- Holds the two side plates of a rubber-track unit at their distance, between sprocket and front roller.
- Plates: 5 mm steel, inner faces 130 mm apart, each with a 12.5 mm hole on the common axis.
- Outside each plate there is room for a 2.5 mm washer and an M12 lock nut 14.4 mm high.
- The sprocket's teeth turn past at 33 mm from the axis.
- Load: about 1.5 kN along the axis, either way, when a 400 kg machine turns on the spot.
- Soil and water pack around it. The outer plate comes off to change a track.
- 800 needed a year.

The plates must be held apart as well as together. A long bolt in a loose spacer tube would do both, but the tube drops into the mud each time the outer plate comes off. I turn one piece from S235 bar.

The middle is 22 mm thick and exactly 130 mm long, so its shoulders set the gap. After the 1 mm chamfer, each shoulder still bears on a ring almost 4 mm wide around the plate's hole. The surface stays 22 mm clear of the sprocket's teeth.

The ends are 12 mm, threaded M12 to within 4 mm of the shoulders, so the thread starts inside the plate's thickness and the nut can always clamp. Overall length is 180 mm: plate, washer and nut end at 87 mm from the middle, which leaves 3 mm of thread showing. At 1.5 kN the thread's 84 mm² carries 18 MPa. Zinc plating keeps the nuts removable.

The part in build123d (millimetres):

```python
"""Tie."""

import math
from build123d import *

LEAD_IN = 0.6  # chamfer on turned edges
TIE_D = 22
PLATE_GAP = 130


def cos(a):
    return math.cos(math.radians(a))


def sin(a):
    return math.sin(math.radians(a))


def tan(a):
    return math.tan(math.radians(a))


def polar(p, r, a):
    return (p[0] + r * cos(a), p[1] + r * sin(a))


def heading(p, q):
    return math.degrees(math.atan2(q[1] - p[1], q[0] - p[0]))


def outline(points):
    """A face through (x, y) corners; a third number rounds that corner."""
    edges, marks = [], []
    for before, p, after in zip([points[-1], *points], points, [*points[1:], points[0]]):
        corner = Vector(*p[:2])
        u, v = (Vector(*before[:2]) - corner).normalized(), (Vector(*after[:2]) - corner).normalized()
        if len(p) > 2:
            half = u.get_angle(v) / 2
            a, b = corner + u * (p[2] / tan(half)), corner + v * (p[2] / tan(half))
            edges.append(Edge.make_three_point_arc(a, corner + (u + v).normalized() * (p[2] / sin(half) - p[2]), b))
        marks.append((a, b) if len(p) > 2 else (corner, corner))
    edges += [Edge.make_line(a[1], b[0]) for a, b in zip(marks, [*marks[1:], marks[0]]) if (a[1] - b[0]).length > 1e-6]
    face = Face(Wire(edges))
    return face if face.normal_at().Z > 0 else -face


def turned(start, outside, inside=(), chamfer=LEAD_IN):
    """Half the section of a turned piece on Plane.XZ, from z = start; steps are (diameter, z where it ends). Edges are chamfered."""
    def side(steps):
        return [(d / 2, z) for (d, end), begin in zip(steps, [start, *(s[1] for s in steps)]) for z in (begin, end)]
    corners, points = side(outside) + side(inside or [(0, outside[-1][1])])[::-1], []
    for o, p, q in zip([corners[-1], *corners], corners, [*corners[1:], corners[0]]):
        size = min(chamfer, 0.45 * math.dist(o, p), 0.45 * math.dist(p, q))
        proud = p[0] > 0 and 0 < min(chamfer, LEAD_IN) <= size and (heading(p, q) - heading(o, p)) % 360 < 180
        points += [polar(p, size, heading(p, o)), polar(p, size, heading(p, q))] if proud else [p]
    return Plane.XZ * outline(points)


TIE_HALF = 90

with BuildPart() as tie:
    revolve(turned(-TIE_HALF, [(12, -PLATE_GAP / 2), (TIE_D, PLATE_GAP / 2), (12, TIE_HALF)], chamfer=1), Axis.Z)

result = tie.part
```
